- Keeps pipeline gas off a platinum sensor while passing heat between the two. One sensor of the pair is held 30 K above the gas.
- Datum: this part's lower end; sizes run upwards.
- Sensor: a brittle ceramic rod, 1.8 x 120 mm, set in cement from 1.5 mm up. Its winding fills the lowest 10 mm.
- Tip: a 3 mm plug closes the lower end, with a spigot 1.8 mm wide and 1.5 mm long.
- Carrier: a stainless block with a 3.05 mm hole, from 41 to 62 mm. The joint must be gas-tight. Everything below it stands in the gas.
- Above the carrier, the sensor stands in a tube of 12 mm bore, 3.5 mm off its axis.
- Pressure outside 25 bar, 37.5 bar in test; inside, none.
- Dry air or nitrogen, -20 to 150 °C, at up to 100 normal m/s.
- 6,000 a year, two per meter.

Drawn 316L tube, 3 mm outside with a 0.5 mm wall, needs only cutting to length. It can be welded to carrier and tip, so no seal is left to age in the gas.

- **Bore:** 2 mm leaves 0.1 mm round the sensor. Cement fills this thin gap and carries the heat across.
- **Wall:** at the test pressure the hoop stress is 3.75 x 3 / (2 x 0.5) = 11 MPa, in compression. The small section also limits the heat that runs up the tube instead of into the gas. From winding to carrier it is 15 W/m K x 3.9 mm² x 30 K / 29.5 mm = 0.06 W.
- **Length:** 120 mm. Sealing needs only the part up to the carrier, but the ceramic rod stands almost 60 mm above that. The tube supports it to within 1.5 mm of its end, where the leads begin.

CAD program (OpenSCAD, mm):

```openscad
// Sheath.

$fn = 96;

SHEATH_D = 3;
SHEATH_WALL = 0.5;
SHEATH_L = 120;

eps = 0.01;

bore = SHEATH_D - 2 * SHEATH_WALL;

difference() {
    cylinder(d = SHEATH_D, h = SHEATH_L);
    translate([0, 0, -eps])
        cylinder(d = bore, h = SHEATH_L + 2 * eps);
}
```
